- What it does: an upright inside a cabinet's door opening. The shut door rests against its front face, and the lock's cam turns in behind it.
- Stands between the floor plate and the underside of the top beam, 731 mm apart; both are steel and weldable.
- The cam's front face runs 3.5 mm behind the stop face. Its tip comes to 12 mm from the upright's centreline at one door and to 15 mm at the other.
- At the double door, a 30 mm wide lap strip bears on the centre of the stop face.
- Load: a 100 N pull on the locked door, near mid-height. Some spring is acceptable.
- 400 a year.

Only 3.5 mm lies between the stop face and the cam, which rules out a tube or a folded section where the cam passes. A flat 3 mm strip leaves the cam 0.5 mm of play.

The strip is 60 mm wide. The cam then overlaps it by 18 mm at one door and 15 at the other, and the 30 mm lap strip lands fully on it. Its length of 731 mm fills the height, and both ends are welded.

It is a limber piece. With the ends held by the welds, a 100 N pull at mid-height gives P·L/8 = 9.1 N m, or 101 MPa, and bends it by 7 mm. It springs back, which the brief allows. Laser-cut S235 with 1 mm corner radii needs no further work before welding and coating.

The model, in CadQuery:

```python
"""Mullion, drawn lying flat: its height runs along y, half to each side of the origin, and its thickness along z. Either face can be the stop face."""

import cadquery as cq

CABINET_H = 840
DECK_T = 6
FLOOR_T = 3
FRAME = 50
POST_L = CABINET_H - DECK_T
MULLION_W, MULLION_T = 60, 3


result = (
    cq.Workplane("XY")
    .rect(MULLION_W, POST_L - 2 * FRAME - FLOOR_T)
    .extrude(MULLION_T)
    .edges("|Z")
    .fillet(1)
)
```
